- Upright wall across the cabinet of an electric truck, between the battery and the controls.
- Datum: truck's middle plane and the floor.
- Cabinet side walls: inner faces 715.6 to each side; the wall is fixed to these. Roof underside at 1,893.65 up.
- It carries a control plate, 980 wide and 760 high, centred at 1,475 up, with about 40 kg in all. Six M6 screws: 475 to each side, at 1,115, 1,475 and 1,835 up.
- Cables and leads must cross it on both sides, and hoses on one, about 530 to 670 out and 1,620 to 1,850 up.
- Below the control plate, nothing needs covering.
- Dry and indoors, with the shocks of driving. 20 a year.

Forty kilograms on six screws is a light load, so the threads decide the thickness. A 6.35 mm plate gives M6 six full turns and needs no nuts behind, where the battery stands.

It is laser cut from S235 as a flat blank, 1,431 wide, and welded to both side walls. The lower edge is at 1,080, which is 15 mm below the control plate; more wall would only add weight.

Each side has a 170 x 250 mm window for the cables and hoses, centred 600 out and 1,735 up. Its inner edge lies at 515, so 25 mm of wall still shows beside the control plate. The 20 mm corner radii give the leads no sharp corner to sit in. They don't blunt the cut edges, though: with nothing over these but paint, the shocks of driving can chafe a hose or a live battery cable through on them. So both windows get a push-on rubber edge trim for 6.35 mm plate, 0.81 m each, after painting and before any cable goes through. It is at most 3 mm thick over the edge, because the nearest battery cable, 22 mm thick and centred 530 out, passes only 4 mm from the bare edge.

The model, in OpenSCAD:

```openscad
// Partition.

$fn = 96;

T3 = 3.04;
T6 = 6.35;
HALF = 725;
SKIN = HALF - T3;
ROOF = 1900;
CEILING = ROOF - T6;
PARTITION_Z = 1080;
PANEL_Z = 1475;
PANEL_SCREWS = [for (y = [-475, 475], z = [-360, 0, 360]) [y, z]];

module rect(x0, x1, y0, y1) {
    translate([x0, y0]) square([x1 - x0, y1 - y0]);
}

module window(x, y, w, h, r = 6) {
    translate([x, y]) offset(r) square([w - 2 * r, h - 2 * r], center = true);
}

rotate([90, 0, 90])
linear_extrude(T6)
difference() {
    rect(T6 - SKIN, SKIN - T6, PARTITION_Z, CEILING);
    for (s = [-1, 1])
        window(s * 600, 1735, 170, 250, 20);  // gets rubber edge trim after painting
    for (p = PANEL_SCREWS)
        translate([p[0], PANEL_Z + p[1]]) circle(d = 6);
}
```
